Bottomless steel cups, 80 mm in outside diameter, push loose food over a polished steel bed, and their lower edge hangs 6 mm above it. Design the part that closes this gap, so that nothing escapes and no metal rubs on the bed. It travels with the cup, below an arm whose underside is 30 mm above the bed, with 62 mm free on either side of the cup's axis. At one stop the cup stands over an opening 87 mm wide along its travel, with a ramp 5.6 mm long at its far edge, through which the food drops, and the part must not fall in or tip. It has to come off for washing once the cup is lifted out. A machine has 28 cups, so 336 are needed a year.

The simplest seal is a loose ring that rests on the bed by its own weight. It follows any unevenness and wears without opening a gap, which a ring fixed to the cup wouldn't do.

The bore is 80.5 mm, a quarter of a millimetre of play all round the cup. At 15 mm high the ring laps the cup's foot by 9 mm, yet passes under the arm, so it slides out sideways when the cup is gone.

The outside diameter comes from the opening. At 104 mm the ring bridges the 87 mm: it rests 8.5 mm on the near edge and still 2.9 mm beyond the far edge's ramp. It stays 10 mm clear of the limits beside it.

Food-grade acetal slides well on polished steel and takes up little water. The ring is a flat shape, so it is milled from 15 mm sheet with no special tooling. A laser would taper and scorch an edge this deep, and the bore has only a quarter of a millimetre of play to spare.

CAD program (FreeCAD, mm):

```python
"""Cup shoe. Floats on the cup's foot and slides on the bed, so that no metal touches it and no gap opens."""

import FreeCAD as App
import Part
from FreeCAD import Vector

CUP_D = 80
CUP_SHOE_D = 104
CUP_SHOE_H = 15

d = CUP_SHOE_D
bore = CUP_D + 0.5
t = CUP_SHOE_H

result = Part.makeCylinder(d / 2, t).cut(Part.makeCylinder(bore / 2, t))
Part.show(result)
```
